Two plastic housings at a time are held in this exchangeable jig while magnets are glued and pressed into them. Each housing is 59.6 x 49.6 mm with a flat underside, 5.8 mm corner radii and one corner cut off by 9.9 mm; its two magnet pockets lie 38 mm apart, 10 mm in front of its middle, over a 1 mm floor. A magnetic pin presses each 6 x 3 mm magnet with up to 19 N and keeps hold of it with 0.4 N, which the jig must overcome from below. The jig sits on a 160 x 200 mm plate: from the jig's middle, 6 mm dowels stand 8 mm proud at (±50, -25), and M4 threads lie at (±60, -35) and (±60, 25). Jig and parts together may weigh 5 kg; 120 jigs a year, in several variants.

Since the housing changes from job to job, the jig is milled from a solid ABS block, 150 x 110 x 45 mm. It weighs under 0.8 kg, where aluminium would take 2 kg of the 5 allowed, and it does not scratch the parts.

Two recesses, 60 x 50 mm and 6 mm deep, leave 0.2 mm round each housing. One cut corner admits it one way round only, and a 1.5 mm chamfer guides it in. Under each magnet pocket a blind hole takes a 6 mm steel pin, glued in flush with the recess floor. It draws the magnet through the 1 mm floor and off the pressing pin.

At the rear edge, 20 mm wide slots run 9 mm deeper than the recess, so a finger gets under the part. The M4 screws are sunk 22 mm. The front also has two matching slots, two shallow trays and four round holes.

The model, in CadQuery:

```python
"""Nest."""

import cadquery as cq


def about(half, middle=0):
    """A span: from, to."""
    return middle - half, middle + half


def grid(us, vs):
    return [(u, v) for u in us for v in vs]


CLEAR = {2.5: 2.9, 3: 3.4, 4: 4.5, 5: 5.5, 6: 6.6, 8: 9}
COUNTERBORE = {3: 6.2, 4: 7.6, 5: 9.2}
LEAD_IN = 0.5
NEST = (150, 110, 45)
NEST_SCREWS, NEST_DOWELS, NEST_DOWEL = grid((-60, 60), (-35, 25)), grid((-50, 50), [-25]), 6
STATIONS, STATION_Y, STATION_SIZE = (-35, 35), 20, (60, 50, 6)
STATION_KEY, STATION_LEAD = 10, 1.5  # a cut corner lets the work in one way round only, and a chamfer guides it
FINGER_SLOT = (20, 15)
TOOL_PITCH = 38  # between the work's two magnet pockets, and between the pins that press the magnets in
KEEPERS = [(x + dx, STATION_Y - 10) for x in STATIONS for dx in about(TOOL_PITCH / 2)]
MAGNET = (6, 3)


def seat(body, plane, points, d, deep):
    """Reamed or bored blind holes, H7, with a lead-in, drilled on for the reamer's tip."""
    return (
        body.copyWorkplane(plane)
        .pushPoints(points)
        .cskHole(d, d + 2 * LEAD_IN, 90, depth=deep)
        .pushPoints(points)
        .hole(round(d - 0.2, 1), deep + 1)
    )


def station_pocket(x):
    """The pocket of a station, its corners rounded."""
    u, v = STATION_SIZE[0] / 2, STATION_SIZE[1] / 2
    return (
        cq.Workplane("XY", origin=(x, STATION_Y, floor))
        .polyline([(-u, -v), (u, -v), (u, v), (STATION_KEY - u, v), (-u, v - STATION_KEY)])
        .close()
        .extrude(STATION_SIZE[2])
        .edges("|Z")
        .fillet(6)
    )


wide, long, high = NEST
floor = high - STATION_SIZE[2]

nest = cq.Workplane("XY").box(wide, long, high, centered=(True, True, False)).edges("|Z").fillet(4)
for x in STATIONS:
    nest = nest.cut(station_pocket(x))
nest = (
    nest.faces(">Z")
    .edges(cq.selectors.BoxSelector((-70, -10, high - 1), (70, 50, high + 1)))
    .chamfer(STATION_LEAD)
)

trays = (
    cq.Workplane("XY", origin=(0, 0, high - 3))
    .pushPoints([(x, -36) for x in STATIONS])
    .box(38, 28, 3, centered=(True, True, False))
    .edges("|Z")
    .fillet(8)
)
# room for the fingers
finger_slots = (
    cq.Workplane("XY", origin=(0, 0, high - FINGER_SLOT[1]))
    .pushPoints(grid(STATIONS, about(long / 2)))
    .box(FINGER_SLOT[0], 32, FINGER_SLOT[1], centered=(True, True, False))
    .edges("|Z")
    .fillet(5.5)
)
nest = nest.cut(trays).cut(finger_slots)

nest = (
    nest.copyWorkplane(cq.Workplane("XY", origin=(0, 0, high)))
    .pushPoints([(x, -14) for x in STATIONS])
    .hole(13, 12)
    .pushPoints(grid((-6.5, 6.5), [-28]))
    .hole(10.5, 10)
    .pushPoints(NEST_SCREWS)
    .cboreHole(CLEAR[4], COUNTERBORE[4], 22)
)
nest = seat(nest, cq.Workplane("XY", origin=(0, 0, floor)), KEEPERS, MAGNET[0] + 0.05, 10)
# seen from below, the plane's own axes are y, x
nest = seat(nest, cq.Workplane("YX"), [(y, x) for x, y in NEST_DOWELS], NEST_DOWEL + 0.05, 9)

result = nest
```
